A patrol robot stops when its front bar is touched. This piece is the bar's backbone; it holds a rubber touch strip and slides on two sprung rods.

Datum: midway between the rods' front tips, x forward, z up.

- Rods at y ±145 end in 10 mm spigots, 5 mm long, on 16 mm shoulders. A rubber washer, squeezed to 3 mm, lies on each shoulder; an M6 screw and an 18 mm washer close the tip.
- Travel is 25 mm, also at one end alone. Body sides at y ±238 to ±242 begin at x −66 near z 30, and slant forward to x −57 at z −34.
- The touch strip is 564 × 36 mm, centred at z 6; its lead leaves at y −95, z 0.
- Two drop sensors with M8 stems point down from z −29, at x −17, y −170 and −118.
- Two range sensors behind the bar, at y ±260, z −7, look down and 25 degrees outward. Each is held by two flush M3 studs, pressed into 3 mm holes in the bar, 25.4 mm apart.
- Worst push: 560 N in the middle.
- Outdoors; 100 a year.

The bar needs a flat front for the strip, a ledge for the drop sensors and stiffness between the rods. A channel folded from 2 mm 5052 sheet gives all three without a tool. It is 560 mm long and 58 mm high, with 28 mm flanges, and is painted.

Between spigot tip and squeezed washer there are 2 mm, which the sheet fills. The holes are 11.5 mm, so that the bar can skew on its washers, even at full travel of one end alone. There the bar leans 4.9 degrees: its holes come 1.1 mm closer across the rods, and the lean takes 0.2 mm of each hole's play, which leaves 1.3 mm. Holes of 10.6 mm would leave only 0.4 mm, and the rods could then bind in their guides. The 18 mm washers still cover the holes.

A push of 560 N over the 290 mm span bends it with 41 N m. With a section modulus of about 820 mm³ that is 50 MPa, well within the alloy's strength.

If one end goes in alone, the top flange comes within about 4 mm of the body's side. That limits its depth. The lower flange stops at y ±236, so that the range sensors see past it. The strip's bond lies wholly on the flat, just below the upper bend.

CAD program (CadQuery, mm):

```python
"""Bumper carrier. The origin is on the floor under the drive axle; the brief's datum lies at x 300, z 150."""

import math
import cadquery as cq

SIDES = (1, -1)
SKIN = 2
EDGE_BREAK = 0.3  # on open cut edges of sheet that is too large to tumble
RAIL_Z = 150
BUMPER_X, BUMPER_Y, BUMPER_H, BUMPER_FLANGE, ROD_Y = 300, 280, 58, 28, 145
ROD_SPIGOT = 10  # its hole is 1.5 wider, so that one end of the bar can go in alone
DROP_X = 283
DROP_Y = (-170, -118)
EDGE_LEAD_Y = -95
EYE_HOLES = 25.4
TRACK_Y, TRACK_Z, TRACK_OUT, TRACK_NOTCH = 260, 143, 25, 236  # the range sensors see the floor at x 292, y ±327

top, low, back = RAIL_Z + BUMPER_H / 2, RAIL_Z - BUMPER_H / 2, BUMPER_X - BUMPER_FLANGE
setback = 2 * SKIN  # outer radius of the bends; the inner radius is one thickness
relief = 12  # clear of each end of the lower bend


def flange(half_width):
    """Top flange with its bend, up to the edge of the web."""
    return (
        cq.Workplane("XZ")
        .moveTo(back, top)
        .lineTo(BUMPER_X - setback, top)
        .tangentArcPoint((BUMPER_X, top - setback), relative=False)
        .lineTo(BUMPER_X - SKIN, top - setback)
        .radiusArc((BUMPER_X - setback, top - SKIN), -SKIN)
        .lineTo(back, top - SKIN)
        .close()
        .extrude(half_width, both=True)
        .edges("%CIRCLE or (|X exc <Z) or (|Y and <X)")
        .chamfer(EDGE_BREAK)
    )


def eye_screws(side):
    turn = math.radians(side * TRACK_OUT)
    return [
        (side * TRACK_Y + s * EYE_HOLES / 2 * math.cos(turn), TRACK_Z + s * EYE_HOLES / 2 * math.sin(turn))
        for s in SIDES
    ]


web = (
    cq.Workplane("XY", origin=(BUMPER_X - SKIN / 2, 0, low))
    .box(SKIN, 2 * BUMPER_Y, BUMPER_H - setback, centered=(True, True, False))
    .cut(
        cq.Workplane("XY", origin=(BUMPER_X - SKIN / 2, 0, low - 1))
        .box(2 * SKIN, 2 * (TRACK_NOTCH + relief), setback + 1, centered=(True, True, False))
    )
    .edges("|Z or (|Y and <Z)")
    .chamfer(EDGE_BREAK)
)

carrier = (
    web
    .union(flange(BUMPER_Y))
    .union(flange(TRACK_NOTCH).mirror("XY", (0, 0, RAIL_Z)))
)

front = cq.Workplane("YZ", origin=(BUMPER_X, 0, 0))
carrier = (
    carrier
    .copyWorkplane(front)
    .pushPoints([(s * ROD_Y, RAIL_Z) for s in SIDES])
    .hole(ROD_SPIGOT + 1.5)
    .copyWorkplane(front)
    .pushPoints([p for s in SIDES for p in eye_screws(s)])
    .hole(3)
    .copyWorkplane(front)
    .pushPoints([(EDGE_LEAD_Y, RAIL_Z)])
    .hole(8.3)
    .copyWorkplane(cq.Workplane("XY", origin=(0, 0, low + SKIN)))
    .pushPoints([(DROP_X, y) for y in DROP_Y])
    .hole(8.3)
)

result = carrier
```
